Two scrubbing rollers lie end to end across a pool robot. Between them, their 8 mm stainless shafts need one common bearing that hangs from the chassis.

Datum: the shafts' axis at the robot's middle plane.
- Each shaft ends 0.5 mm from the middle plane.
- The rollers' end faces turn 9 mm to either side of that plane.
- The chassis offers a flat ceiling 41.4 mm above the axis, 3 mm thick, with two 3.9 mm holes 7 mm ahead of and behind it. Screws come down from above.

The shafts turn at up to 100 rpm, in opposite directions when the robot spins on the spot. Each can push upward with 50 N when the full robot is set down on its rollers. The bearing runs in pool water with grit and gets no grease. We build 200,000 a year.

With 50 N on 8 × 7.5 mm of shaft, the bearing pressure is only 0.8 MPa at 42 mm/s. Acetal takes that wet and unlubricated, so the support can be its own bearing, in one injection moulding without a bush.

The barrel is 16 mm long, which leaves 1 mm to each roller. Its bore is 8.2 mm in the middle and opens slightly toward both ends, since a core pin enters from each side. Small chamfers lead the shafts in.

The load goes straight up into the ceiling. A 2.8 mm plate carries it, 12 mm wide at the axis and 22 mm at the top, where the wider foot resists the brushes' fore-and-aft drag. The plate lies square to the shafts, so it takes little of the narrow gap.

Two 7.5 mm bosses at the top hold 3.5 mm thread-forming screws in holes 11 mm deep. One straight slide forms both holes.

CAD program (build123d, mm):

```python
"""Roller support. The origin is the datum; y points up to the ceiling, and z runs along the shafts."""

import math
from build123d import *

FINE_DRAFT = math.tan(math.radians(0.6))  # bosses, ribs, bores and teeth
PILOT = 0.8  # of a thread-forming screw's diameter
MEDIUM = 3.5
AXLE_Z = 65.5
MODULE = 2
RING_TEETH = 52
PINION_TEETH = 14
GEAR_CENTRES = MODULE * (RING_TEETH - PINION_TEETH) / 2
PINION_ANGLE = 45
SHAFT_D = 8
MOTOR_Z = AXLE_Z + GEAR_CENTRES * math.sin(math.radians(PINION_ANGLE))
ROLLER_Z = 2 * AXLE_Z - MOTOR_Z
SUPPORT_WIDTH, SUPPORT_SCREWS = 16, (-7, 7)
HOOD_Z = 80


def outline(corners, inset=0.0, z=0.0):
    """The anticlockwise polygon (x, y, corner radius), moved inward by inset, as a wire at height z."""
    points, runs = [Vector(c[0], c[1], z) for c in corners], []
    for k, corner in enumerate(corners):
        before, after = (points[k] - points[k - 1]).normalized(), (points[(k + 1) % len(points)] - points[k]).normalized()
        turn = math.atan2(before.cross(after).Z, before.dot(after))
        inward = Vector(0, 0, 1).cross(before + after).normalized()
        tip = points[k] + inward * (inset / math.cos(turn / 2))
        radius = max(corner[2] - inset * math.copysign(1, turn), 0.2) if len(corner) > 2 and corner[2] else 0
        reach = radius * math.tan(abs(turn) / 2)
        crown = tip + inward * math.copysign(radius * (1 / math.cos(turn / 2) - 1), turn)
        runs.append((tip - before * reach, crown, tip + after * reach, radius))
    edges = []
    for (start, crown, end, radius), following in zip(runs, runs[1:] + runs[:1]):
        if radius:
            edges.append(Edge.make_three_point_arc(start, crown, end))
        if (following[0] - end).length > 1e-4:
            edges.append(Edge.make_line(end, following[0]))
    return Wire(edges)


def prism(corners, z0, z1, inset=0.0):
    return Solid.extrude(Face(outline(corners, inset, z0)), (0, 0, z1 - z0))


def cone(at, z0, d0, z1, d1):
    plane = Plane((at[0], at[1], z0), x_dir=(1, 0, 0), z_dir=(0, 0, z1 - z0))
    return Solid.make_cylinder(d0 / 2, abs(z1 - z0), plane) if d0 == d1 else Solid.make_cone(d0 / 2, d1 / 2, abs(z1 - z0), plane)


def rod(at, d, z0, z1):
    return cone(at, z0, d, z1, d)


def boss(at, d, root, tip):
    """A round boss, or the pin that cores a hole: d at its tip, drafted toward its root."""
    return cone(at, root, d + 2 * FINE_DRAFT * abs(tip - root), tip, d)


def pilot(at, screw, mouth, floor):
    """The hole for a thread-forming screw, with its lead-in."""
    way, r = math.copysign(1, floor - mouth), PILOT * screw / 2
    points = [(0, mouth - way), (r + 0.4, mouth - way), (r + 0.4, mouth), (r, mouth + way * 0.6), (r - 0.009 * abs(floor - mouth), floor), (0, floor)]
    return Solid.revolve(Face(Wire.make_polygon([(x, 0, z) for x, z in points])), 360, Axis.Z).moved(Location((at[0], at[1], 0)))


half, top = SUPPORT_WIDTH / 2, HOOD_Z - ROLLER_Z
with BuildPart() as support:
    add(prism([(-6, 0), (6, 0), (11, top), (-11, top)], -1.4, 1.4))
    add([boss((0, 0), SHAFT_D + 6, 0, way * half) for way in (1, -1)])
    add([rod((x, 0), 7.5, top, top - 13).moved(Rot(-90, 0, 0)) for x in SUPPORT_SCREWS])
    add([pilot((x, 0), MEDIUM, top, top - 11).moved(Rot(-90, 0, 0)) for x in SUPPORT_SCREWS], mode=Mode.SUBTRACT)
    add([boss((0, 0), SHAFT_D + 0.2, way * half, 0) for way in (1, -1)], mode=Mode.SUBTRACT)
    chamfer([e for e in support.edges().filter_by(GeomType.CIRCLE) if abs(e.arc_center.Z) > half - 0.1 and e.radius < SHAFT_D / 2 + 1], 0.4)

result = support.part
```
